The rods of a picking robot are stainless tubes, 8 mm outside and 6 mm inside, with a bought fork at each end. This part joins tube and fork. Measured from the tube's end, the fork's face stands 8 mm off, with a 3 mm locknut against it, and its M6 thread is 12 mm deep. The rod is pushed and pulled with up to 160 N, 70 times a minute. Its length is set on a jig to 0.1 mm, so the joint must allow that and then stay put. Wet, dirty waste passes below, and we make 240 a year.

Thin tube can't hold an M6 thread, so the insert brings its own stud and is bonded into the bore. Bonding on the jig also fixes the rod's length.

The shank is 5.8 mm, which leaves 0.1 mm all round for adhesive, and 20 mm long. Its surface is π × 5.8 × 20 = 364 mm², so 160 N shears the bond by only 0.4 MPa. A 3 mm collar covers the tube's end.

Behind the collar a groove of 4.6 mm diameter, 2 mm wide, gives the thread a clean run-out. It is the weakest section, 16.6 mm², and sees 10 MPa. The M6 then runs 13 mm: 3 for the locknut and 10 in the fork, 2 mm short of the end of its thread.

I turn it from 8 mm bright bar in 303, which cuts well and resists the wet. The collar keeps the bar's own skin, so it matches the tube without a cut.

The model, in FreeCAD:

```python
"""Rod insert."""

import FreeCAD as App
import Part
from FreeCAD import Vector

LEAD_IN = 0.5
ROD_D = 8
INSERT_D, INSERT_IN, INSERT_COLLAR = 5.8, 20, 3
INSERT_RELIEF_D, INSERT_RELIEF, INSERT_L = 4.6, 2, 18


def half_section(*points):
    """Radius and height round a turned piece."""
    corners = [Vector(r, 0, z) for r, z in points]
    return Part.Face(Part.makePolygon(corners + corners[:1]))


thread = INSERT_COLLAR + INSERT_RELIEF
profile = half_section(
    (0, -INSERT_IN), (INSERT_D / 2 - LEAD_IN, -INSERT_IN), (INSERT_D / 2, -INSERT_IN + LEAD_IN),
    (INSERT_D / 2, 0), (ROD_D / 2, 0), (ROD_D / 2, INSERT_COLLAR), (INSERT_RELIEF_D / 2, INSERT_COLLAR),
    (INSERT_RELIEF_D / 2, thread), (6 / 2, thread),
    (6 / 2, INSERT_L - LEAD_IN), (6 / 2 - LEAD_IN, INSERT_L), (0, INSERT_L),
)

result = profile.revolve(Vector(0, 0, 0), Vector(0, 0, 1), 360)
Part.show(result)
```
